Needed: a cover for the terminals at the end of a servo motor on a robot's shoulder, 1,200 a year. Datum: the motor's axis on the joint plane; x and y across, z outward, in mm.

- The motor is 170 square, with an open screw channel in each corner and M5 threads at x ±77, y ±43. A 1.9 mm steel plate between two rubber gaskets closes the channels off from the cover. The outer gasket lies on the joint plane, which is 3.5 above the motor's end.
- Inside, a round cap 106 in diameter stands 26.5 high. A terminal block from x −62 to −52, 56 wide, stands 28.5 high and carries 400 V.
- A 14 mm power cable and a 7 mm signal cable arrive from the −x side, through bought glands, M20 x 1.5 and M16 x 1.5.
- The cover must not stand out past the motor's sides by more than 5 mm.
- IP67, coolant and swarf. People may knock or lean on it.

The cover must be stiff enough to press a gasket evenly and hold two gland threads, so it is cast in aluminium. An open box without undercuts leaves a permanent mould easily, and 1,200 a year spread the mould's cost. It is gravity die cast in A356, milled on the joint and painted.

Walls are 4 mm with draft. The cover is 43 mm deep, which leaves 39 inside and about 10 mm over the terminals to bend the wires. The outline follows the motor's 170 mm square with its corners cut off.

The screws stand on 8 mm ears in channels open to the side. Their heads stay inside the outline and short screws suffice. The cover lies on rubber, and with all its screw heads on paint nothing would surely earth it: a loose wire could put 400 V on metal that people lean on. So the ear at x 77, y 43 is masked when the cover is painted, 10 mm across, and takes a serrated M5 contact washer 1 mm thick under the screw head. That screw goes into a bare thread of the earthed motor without thread locker; the washer's teeth help to keep it from turning. Of an M5 x 20 screw, 20 − 1 − 8 − 3.5 = 7.5 mm are left in the motor, which is enough in aluminium. A dab of paint over the tightened head and washer keeps coolant from the bare spot.

On the −x side a pad stands 2 mm proud. Both glands are spot-faced and tapped there, 36 mm apart and 21 mm above the joint, with about three turns of thread each. Two small pips on the outer face complete the casting.

The part in CadQuery (millimetres):

```python
"""Motor 2 cover."""

import math
import cadquery as cq

CLEARANCE = {3: 3.4, 4: 4.5, 5: 5.5, 6: 6.6, 8: 9, 10: 11, 12: 13.5, 16: 18.5}
STOCK = 3  # sets only how deep the facing cut clears; the stock on this casting's joint is DIE_STOCK

BODY = 170
COVER_SCREWS = [(x, y) for x in (-77, 77) for y in (-43, 43)]
COVER_DEPTH, COVER_WALL, COVER_EAR, DIE_STOCK = 43, 4, 8, 1.5
COVER_PIPS = [(-75, 0), (75, 0)]
COVER_GLANDS = [(20, (-86, 18, 21)), (16, (-86, -18, 21))]


def oblong(w, h, r, inset=0):
    return cq.Sketch().rect(w - 2 * inset, h - 2 * inset).vertices().fillet(r - inset)


def cover_outline(inset=0):
    half = BODY / 2
    a, b = half - inset, 0.68 * half - inset * (math.sqrt(2) - 1)
    corners = [(a, b), (b, a), (-b, a), (-a, b), (-a, -b), (-b, -a), (b, -a), (a, -b)]
    return cq.Sketch().polygon([*corners, corners[0]]).vertices().fillet(max(8 - inset, 1))


def drafted(*levels):
    """A block through levels (z, outline)."""
    sections = [s.moved(cq.Location(cq.Vector(0, 0, z))) for z, s in levels]
    return cq.Workplane("XY").placeSketch(*sections).loft(ruled=True)


def motor_cover_body(inset=0):
    depth = COVER_DEPTH - inset
    body = drafted(
        (-DIE_STOCK - bool(inset), cover_outline(inset)),
        (depth - 2, cover_outline(inset + 0.03 * depth)),
        (depth, cover_outline(inset + 0.03 * depth + 2)),
    )
    pocket = drafted(
        (-4 if inset else COVER_EAR, oblong(30, 11, 5, -inset)),
        (depth + 1, oblong(30, 11, 5, -inset - 0.025 * depth)),
    )
    for x, y in COVER_SCREWS:
        body = body.cut(pocket.translate((x + math.copysign(9.5, x), y, 0)))
    return body


def motor_cover_casting():
    cover = motor_cover_body()
    for x, y in COVER_PIPS:
        pip = cq.Solid.makeCone(4.5, 3.5, 2.5, cq.Vector(x, y, COVER_DEPTH - 1))
        cover = cover.union(cq.Workplane(obj=pip))
    # pad for the glands
    pad = drafted(
        (-DIE_STOCK, oblong(8, 60, 2.5)),
        (21 + 16, oblong(8, 60, 2.5, 0.02 * 21)),
    )
    cover = cover.union(pad.translate((-83, 0, 0)))
    return cover.cut(motor_cover_body(COVER_WALL))


cover = motor_cover_casting()

# joint face
cover = cover.cut(
    cq.Workplane("XY").rect(200, 200).extrude(-(STOCK + 1))
)

# spot faces and threaded holes for the glands
for d, (x, y, z) in COVER_GLANDS:
    spot = cq.Workplane("YZ", origin=(x + 1, y, z)).circle((d + 7) / 2).extrude(-3)
    hole = cq.Workplane("YZ", origin=(x, y, z)).circle(d / 2).extrude(12)
    cover = cover.cut(spot).cut(hole)

# the ear at x 77, y 43 is masked from the paint, 10 across, for the contact washer that earths the cover
cover = cover.cut(
    cq.Workplane("XY").pushPoints(COVER_SCREWS).circle(CLEARANCE[5] / 2).extrude(COVER_EAR + 1)
)

result = cover
```
